- Carries the foot load of a front post sideways into a lengthwise floor bearer, under the floor of a wheeled instrument.
- Datum: x from the middle, y from the front face, z from the ground; the other side is mirrored.
- Post: 25 mm square tube with 2 mm walls, standing on the floor at x 133.5 to 158.5, y 79.5 to 104.5.
- Floor: 3 mm plate, z 152 to 155.
- Bearer: outer face at x 130.5, z 127 to 152.
- Room: a removable side panel hangs with its inner face at x 158.8; the front beam ends at y 67.
- Load: up to about 450 N down one post, an estimate from 40 kg of head and 20 kg of goods at a front corner, nose down on a 10° slope. Sills add jolts.
- Quantity: 1,200 a year.

The post stands 3 mm outside the bearer, with only floor plate beneath it. Its 450 N acts 15.5 mm from the bearer's face. Taken alone, a 25 mm wide strip of 3 mm floor would see 450 × 15.5 / 37.5 = 186 MPa beside a weld, before any jolt. A short piece of tube under the post takes the same moment at about 5 MPa.

I use 25 x 25 x 2 mm square tube in S235, sawn 25 mm long and laid with its axis across the trolley. Its two upright walls then lie directly below the post's front and rear walls, so the load goes straight down through the floor into them. The inner end is welded to the bearer over its full height.

The outer end stops at x 155.5, 3.3 mm short of the side panel. It stays open, so the stub needs no vent. It is powder coated with the welded frame.

The model, in FreeCAD:

```python
"""Post stub, drawn about its own middle, which lies at x 143, y 92, z 139.5 from the brief's datum; the axes run the same way."""

import FreeCAD as App
import Part
from FreeCAD import Vector

POST = 25
TUBE_WALL = 2


def prism(w, h, r, start, end):
    bar = Part.makeBox(end - start, w, h, Vector(start, -w / 2, -h / 2))
    corners = [e for e in bar.Edges if e.BoundBox.XLength > (end - start) / 2]
    return bar.makeFillet(r, corners)


def box_section(w, h, wall, start, end):
    outer = prism(w, h, 1.5 * wall, start, end)
    inner = prism(w - 2 * wall, h - 2 * wall, wall / 2, start, end)
    return outer.cut(inner)


result = box_section(POST, POST, TUBE_WALL, -POST / 2, POST / 2)
Part.show(result)
```
